Turning this part raises and lowers the cutter of a robotic lawn mower. It sits on narrow rails inside a fixed guide and turns through 225° without rising. Measure from the rail tops, on the cutter's axis.

Inside it slides a cup of glass-filled polyester with an outside thread: six starts, right hand, pitch 8 mm, lead 48 mm, pitch radius 37.1 mm, 30° flanks. The thread's crests are at 37.9 mm radius and the cup's body at up to 35.9 mm. The thread is missing over about 58° at the front and at the back.

The guide surrounds the lowest 6 mm with a bore of 41.2 mm radius. An arm that turns the part lies 44 mm up; its two 3.5 mm screws are at 46 mm radius, 18° either side of the front.

The load is 50 N along the axis, with 2 N m from the arm. It must run without grease. Our moulds can't unscrew. 10,000 a year.

Dry sliding on glass-filled polyester calls for acetal, and the shape calls for moulding. The difficulty is an inside thread without an unscrewing core.

So the ring has no full thread, only one short tooth for each of the six starts. Each tooth spans 48° of its 60° share. Seen from above, none covers the next, and the two mould halves can reach every tooth from above and below with a straight pull. The lower half leaves a shallow relief in the bore under each tooth.

The crests stand at 36.3 mm radius, so they overlap the cup's thread by 1.6 mm and clear its body by about 0.4 mm. The bore, 38.2 mm in radius at its foot, clears the thread's crests by 0.3 mm. Several teeth are always in mesh despite the gaps in the cup's thread, and 50 N between them is a light load.

The wall is about 2.8 mm. Two 7 mm bosses at the top, each tied in by a rib, take the arm's screws.

CAD program (CadQuery, mm):

```python
"""Height ring."""

import math
import cadquery as cq

SIDES = (-1, 1)
LEAST_DRAFT = 0.7  # degrees, on ribs, bosses and bores
PILOT, PILOT_DRAFT = {2.2: 1.8, 3.5: 2.9, 4.2: 3.5}, 0.55  # mouths of the cored holes for thread-forming screws
THREAD_STARTS, THREAD_PITCH, THREAD_FLANK = 6, 8, 30  # moulded trapezoidal thread, right hand
THREAD_R, THREAD_DEPTH, THREAD_PLAY = 37.1, 1.6, 0.25  # its pitch radius, and how far the flanks overlap
NUT_ARC = 48
LEAD = THREAD_STARTS * THREAD_PITCH
RING_H = 44
RING_R = 41.5
RING_BORE_R = 38.2
RING_EAR_R = 46
RING_EAR_ANGLE = 18


def lean(height, angle=LEAST_DRAFT):
    """How far a drafted wall moves over its height."""
    return height * math.tan(math.radians(angle))


def profile(*points):
    """A closed half section, as (radius, height), to revolve about z."""
    return cq.Workplane("XZ").polyline(points).close()


def peg(x, y, z0, z1, d, draft=LEAST_DRAFT):
    """A round boss or hole of diameter d at z0, which narrows toward z1."""
    h = abs(z1 - z0)
    cone = cq.Solid.makeCone(d / 2, d / 2 - lean(h, draft), h, cq.Vector(x, y, z0), cq.Vector(0, 0, z1 - z0))
    return cq.Workplane(obj=cone)


def rib(r0, r1, root, tip, t, draft=LEAST_DRAFT):
    """A drafted rib along x from r0 to r1, t thick at the height root."""
    slim = lean(abs(tip - root), draft)
    return (
        cq.Workplane("XY", origin=((r0 + r1) / 2, 0, root))
        .rect(r1 - r0, t)
        .workplane(offset=tip - root)
        .rect(r1 - r0 - 2 * slim, t - 2 * slim)
        .loft(ruled=True)
    )


def helical(section, first, arc):
    """A half section swept to the right about z through an arc, from +x at the height first."""
    path = cq.Wire.makeHelix(LEAD, LEAD * arc / 360, THREAD_R)
    return section.sweep(path, isFrenet=True).translate((0, 0, first))


def tooth(root, crest):
    """The thread's section between two radii, about z = 0."""
    half = lambda r: (THREAD_PITCH / 2 - THREAD_PLAY) / 2 + lean((r - THREAD_R) * math.copysign(1, root - crest), THREAD_FLANK)
    return profile((root, -half(root)), (crest, -half(crest)), (crest, half(crest)), (root, half(root)))


def turned(body, angle):
    return body.rotate((0, 0, 0), (0, 0, 1), angle)


NUT_Z = THREAD_PITCH / 2  # the middle of a ring's tooth at its lower end
STARTS = [i * 360 / THREAD_STARTS for i in range(THREAD_STARTS)]
RING_EARS = [180 + s * RING_EAR_ANGLE for s in SIDES]


def under_tooth():
    """What lies under one of the ring's teeth, up to its middle. The mould's lower half reaches up here, in a shallow relief of the bore."""
    room = helical(profile((RING_BORE_R - 4, -RING_H), (RING_R, -RING_H), (RING_R, 0), (RING_BORE_R - 4, 0)), NUT_Z, NUT_ARC)
    return room.intersect(peg(0, 0, 0, RING_H, 2 * RING_BORE_R + 1))


ring = profile(
    (RING_BORE_R, 0), (RING_R - lean(RING_H), 0), (RING_R, RING_H), (RING_BORE_R + lean(RING_H), RING_H)
).revolve(360, (0, 0, 0), (0, 1, 0))

relief = under_tooth()
for angle in STARTS:
    ring = ring.cut(turned(relief, angle))

thread = helical(tooth(RING_BORE_R + 1, THREAD_R - THREAD_DEPTH / 2), NUT_Z, NUT_ARC)
for angle in STARTS:
    ring = ring.union(turned(thread, angle))

boss = peg(RING_EAR_R, 0, RING_H, RING_H - 15, 7)
web = rib(0.88 * RING_EAR_R, RING_EAR_R, RING_H, RING_H - 15, 3)
pilot = peg(RING_EAR_R, 0, RING_H, RING_H - 15, PILOT[3.5], PILOT_DRAFT)
for angle in RING_EARS:
    ring = ring.union(turned(boss, angle)).union(turned(web, angle)).cut(turned(pilot, angle))

result = ring
```
